- Holds a thruster's duct round its propeller, from the motor pod, in the incoming water.
- Datum: the end face of the pod's tail neck; z runs toward the pod.
- Neck: 26 mm across to z 8, then a flange of 55 mm to z 14. Three M3 threads in the step at z 8, on a radius of 16.5 mm.
- The propeller's hub ends 2 mm short of the datum.
- The duct's inner wall has a radius of 61.1 mm at z 19 and flares toward the pod. Four radial holes for 2.2 mm tapping screws, 13 mm long, lie there, 90° apart; the duct's outside radius is 66.25 mm.
- The duct may take half of the 88 N thrust, in either direction.
- Sea water and drifting weed; 200 a year.

Water enters past this part, so the vanes must be thin across the flow and deep along it. I use four, one for each duct screw, 3.6 mm thick and about 11 mm deep. They sweep back from the hub to the screws' plane, which keeps them clear of the propeller.

If the duct takes 44 N, each vane carries 11 N at 31 mm from the hub's edge. That is 340 N mm, or about 5 MPa, which is light for PA12. A moulded ring would need tooling that 200 a year doesn't repay, so it is powder-printed.

At each tip the vane swells to 6 mm round the screw hole, and the screw gets nearly 8 mm of nylon. The hub centres on the neck with 0.25 mm of play and reaches over the pod's flange as a sleeve 60 mm across. Three M3 screws pass its 4.5 mm floor. Their heads lie in a recess, out of the propeller's way.

The part in FreeCAD (millimetres):

```python
"""Main vane ring. Four swept vanes carry the duct from the pod's tail cap. The brief's datum, the end face of the neck, lies at z = 52 here; z runs toward the pod.
The heads of the duct's four screws lie under the front ring of the wire guard round the thruster, and back it."""

import math
import FreeCAD as App
import Part
from FreeCAD import Vector

CLEARANCE = {2: 2.4, 2.5: 2.9, 3: 3.4, 4: 4.5, 5: 5.5, 6: 6.6}  # ISO 273
POD = 55
FACE = 52
CAGE = 71
DUCT = (9, 75)
DUCT_D = (119, 132.5)
THROAT = 112
NECK_D = 26
NECK = 8
FLANGE_END = 14
VANE_SCREW_R = 16.5
VANE_FLOOR = 4.5
PROP_HUB = (-20, -2)
AXIS = Vector(0, 0, 1)


def polar(r, degrees, z=0):
    return Vector(r * math.cos(math.radians(degrees)), r * math.sin(math.radians(degrees)), z)


def spaced(count, first=0):
    return [first + 360 * k / count for k in range(count)]


def outline(points, y=0):
    """A closed face through the points (x, z), parallel to the XZ plane."""
    return Part.Face(Part.makePolygon([Vector(x, y, z) for x, z in [*points, points[0]]]))


def make_turned(points):
    """points: radius, z."""
    return outline(points).revolve(Vector(0, 0, 0), AXIS, 360)


VANE_SCREWS = spaced(3, 90)


def duct_bore(grow=0):
    """The inside of the nozzle: radius, z."""
    (start, end), r = DUCT, THROAT / 2 - grow
    return [(r + 0.5, start), (r, FACE + PROP_HUB[0] - 2), (r, FACE + 2), (DUCT_D[1] / 2 - 4.5 - grow, end - 2)]


VANES = spaced(4, 45)


def duct_room():
    bore = duct_bore(0.1)
    top = DUCT[1] + 5
    return make_turned([*bore, (bore[-1][0], top), (0, top), (0, DUCT[0])])


r, face, rim, z, sleeve = POD / 2, FACE, DUCT_D[1] / 2, CAGE, FACE + FLANGE_END - 0.5

vane = [(r - 3, face + 0.5), (rim - 10, z - 6), (rim, z - 6), (rim, z + 3.5), (rim - 16, z + 3.5), (r + 1, sleeve), (r + 1, face + NECK), (r - 3, face + NECK)]
one = outline(vane, -1.8).extrude(Vector(0, 3.6, 0))
one = one.fuse(Part.makeCylinder(3, 17, Vector(rim - 17, 0, z), Vector(1, 0, 0)))

# Screw hole from the rim toward the axis, with its drill point
inward = Vector(-1, 0, 0)
hole = Part.makeCylinder(1.7 / 2, 14.5, Vector(rim, 0, z), inward)
point = Part.makeCone(1.7 / 2, 0, 0.6 * 1.7 / 2, Vector(rim - 14.5, 0, z), inward)
one = one.cut(hole.fuse(point)).removeSplitter()

hub = [(20, face), (21.5, face), (r + 2.5, face + NECK - 1), (r + 2.5, sleeve), (r + 0.25, sleeve), (r + 0.25, face + NECK),
       (NECK_D / 2 + 0.25, face + NECK), (NECK_D / 2 + 0.25, face + NECK - VANE_FLOOR), (20, face + NECK - VANE_FLOOR)]
# The seam of the turned hub lies within the first vane
ring = make_turned(hub).rotated(Vector(0, 0, 0), AXIS, VANES[0])
ring = ring.multiFuse([one.rotated(Vector(0, 0, 0), AXIS, a) for a in VANES]).removeSplitter()
ring = ring.common(duct_room())
ring = ring.cut([Part.makeCylinder(CLEARANCE[3] / 2, NECK + 1, polar(VANE_SCREW_R, a, face)) for a in VANE_SCREWS])

result = ring.removeSplitter()
Part.show(result)
```
